- Hangs a bait line, a servo and a camera under a drone. 3,000 a year.
- Datum: centre of the flat belly pad, 76 mm across; z up, nose to -x.
- Belly: M3 threads on a 58 circle at 90, 210 and 330°; recess 8.1 across, 1.2 deep at x -14; a moulding stub up to 6 across and 0.6 high at the centre.
- Pin: 3 mm, along x at z -21.8. It slides from tip at x -6 to x +4 and frees a loop of line up to 3 mm thick at x 0. Its head starts at x 23 when shut.
- Servo: case 38.6 x 18.8, shaft along y at x 46, z -13.1. Ears bear at y 12; 2.2 mm tapping screws at x 12.2 and 60.2, z -8.1 and -18.1.
- Camera: 26 x 26, hung by its flat top, centred on x -59, M2.5 screws at y ±8.
- Load: 45 N down on the line. Salt water.

Pin, servo and camera must keep their places to each other, so one piece carries all three. I mould it in glass-filled nylon: a plate 3.2 mm thick, with everything else hanging from it.

The line pulls on the pin between two lugs about 3.5 mm thick, with 5.1 mm between them for a 3 mm loop. While the pin is shut, the two lugs share the 45 N and the servo takes none. As it is drawn, the second lug takes up to about 60 N and a third, at x 20, holds the tail down. Drawn back, the pin's tip stays in the second lug, so it finds the first again. The three 3.2 mm holes are drilled in one pass, since a pin that binds won't drop the bait.

Two posts take the servo's ears, 7.4 mm deep behind them for the screws.

On top, a 7.9 mm spigot finds the belly's recess and, with the three screws, sets the carrier the right way round. A shallow well at the centre clears the moulding stub, so that the plate lies flat.

CAD program (build123d, mm):

```python
"""Release carrier. The origin lies 55 mm above the centre of the belly pad."""

import math
from build123d import *

DRAFT = 1
PILOT = 1.8
CLEAR_3 = 3.4
BELLY_Z = -55
BELLY_D = 76
BELLY_PCD = 58
BELLY_PILOT_X = -14
SPRUE_WELL_D, SPRUE_WELL_H = 7, 0.8  # clears the moulding stub on the belly
CARRIER_T = 3.2
SERVO_X = 46
PIN_BORE = 3.2
SERVO_L = 38.6
SERVO_W = 18.8
SERVO_AXIS_IN = 9.5
SERVO_EAR_Y = 12
SERVO_HOLES = (48, 10)
CRANK = 10
SWING = 60
FORK_X, LUG_T, LUG_WIDTHS = (-4.3, 4.3, 20), 3.6, (13, 13, 9)
CAMERA_X, CAMERA_SIZE, CAMERA_SCREW_Y = -59, (26, 26, 20), 8  # it looks down at the bait and the water
CARRIER_Z = BELLY_Z - CARRIER_T
SERVO_Z = CARRIER_Z - 0.5 - SERVO_W / 2
PIN_Z = SERVO_Z - CRANK * math.cos(math.radians(SWING / 2))
SERVO_MID_X = SERVO_X + SERVO_AXIS_IN - SERVO_L / 2


def polar(radius, angle):
    return Vector(radius * math.cos(math.radians(angle)), radius * math.sin(math.radians(angle)))


def turned(*profile):
    """A solid of revolution about z, from (radius, z) corners."""
    return Solid.revolve(Face(Wire.make_polygon([(r, 0, z) for r, z in profile])), 360, Axis.Z)


def post(d, z0, z1, at=(0, 0), draft=0.5):
    """A round boss or hole, d across at z0, that widens toward z1 by its draft."""
    grown = d / 2 + abs(z1 - z0) * math.tan(math.radians(draft))
    return turned((0, z0), (d / 2, z0), (grown, z1), (0, z1)).moved(Pos(*tuple(at)[:2]))


def pad(length, width, corner, z0, z1, at=(0, 0), draft=DRAFT):
    """A rounded block, of that size at z0, that widens toward z1 by its draft."""
    with BuildPart() as block:
        with BuildSketch(Plane(origin=(*tuple(at)[:2], z0))):
            RectangleRounded(length, width, corner) if corner else Rectangle(length, width)
        extrude(amount=abs(z1 - z0), dir=(0, 0, math.copysign(1, z1 - z0)), taper=-draft)
    return block.part.solid()


BELLY_SCREWS = [polar(BELLY_PCD / 2, a) for a in (90, 210, 330)]
SERVO_SCREWS = [(SERVO_MID_X + a * SERVO_HOLES[0] / 2, SERVO_Z + b * SERVO_HOLES[1] / 2) for a in (-1, 1) for b in (-1, 1)]
SERVO_POST_W = 4.4
SERVO_POST_T = 7.4
CAMERA_SCREWS = [(CAMERA_X, way * CAMERA_SCREW_Y) for way in (-1, 1)]
TO_RIGHT = Rot(-90, 0, 0)  # turns z to +y


def servo_pilots():
    return [post(PILOT, SERVO_EAR_Y - SERVO_POST_T - 0.4, SERVO_EAR_Y + 1, draft=0).moved(Pos(x, 0, z) * TO_RIGHT) for x, z in SERVO_SCREWS]


def sprue_well():
    return post(SPRUE_WELL_D, BELLY_Z - SPRUE_WELL_H, BELLY_Z, draft=30)


def carrier_blank():
    foot = SERVO_Z - SERVO_W / 2
    with BuildPart() as carrier:
        with BuildSketch(Plane.XY.offset(CARRIER_Z)):
            Circle(BELLY_D / 2 - 2)
            with Locations((CAMERA_X + 8, 0)):
                RectangleRounded(CAMERA_SIZE[0] + 16, CAMERA_SIZE[1], 3)
            with Locations((SERVO_MID_X, 10)):
                RectangleRounded(SERVO_HOLES[0] + 12, 32, 4)
            with Locations(*BELLY_SCREWS):
                Circle(CLEAR_3 / 2, mode=Mode.SUBTRACT)
            with Locations(*CAMERA_SCREWS):
                Circle(1.4, mode=Mode.SUBTRACT)
        extrude(amount=CARRIER_T)
        add(post(7.9, BELLY_Z + 1, BELLY_Z, (BELLY_PILOT_X, 0)))
        add(sprue_well(), mode=Mode.SUBTRACT)
        # The fork that carries the pin on both sides of the line, and the pin's guide
        add([pad(LUG_T - 0.2, width, 0.6, PIN_Z - 4.5, CARRIER_Z, (x, 0), 0.5) for x, width in zip(FORK_X, LUG_WIDTHS)])
        # Posts for the servo's ears
        for way in (-1, 1):
            x = SERVO_MID_X + way * SERVO_HOLES[0] / 2
            add(pad(SERVO_POST_W, SERVO_POST_T, 0, foot, CARRIER_Z, (x, SERVO_EAR_Y - SERVO_POST_T / 2), 0.5) & Solid.make_box(200, 20, 40).moved(Pos(0, SERVO_EAR_Y - 20, foot)))
        add(servo_pilots(), mode=Mode.SUBTRACT)
    return carrier.part


with BuildPart() as carrier:
    add(carrier_blank())
    add(post(PIN_BORE, FORK_X[0] - LUG_T, FORK_X[-1] + LUG_T, draft=0).moved(Location((0, 0, PIN_Z), (0, 90, 0))), mode=Mode.SUBTRACT)

result = carrier.part
```
